All wiring of a 300 m underwater vehicle enters its electronics housing through this end cap: 17 leads, a depth sensor and a vent. It closes a flange of 126 mm with an 88 mm opening, six M3 threads on a 116 mm circle, and a 95 x 2 mm O-ring standing out of its face. Every fitting is M10 with a 16 mm brim outside, a 10 x 1.5 mm O-ring under the brim and a nut inside, 13 mm across flats and 4 mm high, which must pass into the flange's opening. The shank is 18 mm long and threaded from 6 mm below the brim. Around the flange there is room for 130 mm. Outside pressure is 3.0 MPa, in seawater. The yearly need is 80.

Nineteen equal holes are the main problem, because they weaken a plate that the sea is bending. I set them as 12 on a 35.5 mm radius, 6 on 18.5 mm and one in the centre. Neighbours are at least 18.2 mm apart, so the 16 mm brims keep over 2 mm between them. The outer nuts' corners reach 43 mm, 1 mm inside the opening.

The cap is turned from 6061 bar, 10 mm thick plus a 2 mm pilot that centres it. Supported at the opening's edge, a plain 12 mm disc sees 1.24 x 3.0 x 44² / 12², about 50 MPa. The holes leave 45% of the section along the outer ring, so I reckon on about 111 MPa, slightly more at the O-ring seats, against a yield of 240.

The holes are plain 10.2 mm, since the nuts do the pulling. Each has a seat 13.6 mm across and 1.2 mm deep, which squeezes the O-ring by 20%. The face toward the flange stays flat for its seal.

The part in CadQuery (millimetres):

```python
"""Rear cap."""

from math import cos, radians, sin
import cadquery as cq

CLEAR = {2: 2.4, 2.5: 2.9, 3: 3.4, 4: 4.5, 5: 5.5, 6: 6.6, 8: 9}
LEAD_IN = 0.5
MAIN_FLANGE = dict(od=126, circle=116, inside=88)
SPIGOT_PLAY = 0.1
CAP_SCREWS = 6
MAIN_CAP_T = 10
CAP_PILOT = 2
PORT_HOLE = 10.2
PORT_SEAT_D = 13.6
PORT_SEAT_DEPTH = 1.2
PORTS = [(r * cos(radians(a)), r * sin(radians(a))) for r, angles in ((35.5, range(15, 360, 30)), (18.5, range(0, 360, 60)), (0, [0])) for a in angles]

sizes = MAIN_FLANGE
thickness = MAIN_CAP_T

r, pilot, back = sizes["od"] / 2, sizes["inside"] / 2 - SPIGOT_PLAY, -CAP_PILOT
lid = (
    cq.Workplane("XZ")
    .polyline([(0, back), (pilot - LEAD_IN, back), (pilot, back + LEAD_IN), (pilot, 0), (r, 0), (r, thickness - 1), (r - 1, thickness), (0, thickness)])
    .close()
    .revolve(360, (0, 0), (0, 1))
)
lid = (
    lid.faces(">Z")
    .workplane(origin=(0, 0, thickness))
    .polarArray(sizes["circle"] / 2, 30, 360, CAP_SCREWS)
    .hole(CLEAR[3])
)
lid = (
    lid.faces(">Z")
    .workplane(origin=(0, 0, thickness))
    .pushPoints(PORTS)
    .cboreHole(PORT_HOLE, PORT_SEAT_D, PORT_SEAT_DEPTH)
)

result = lid
```
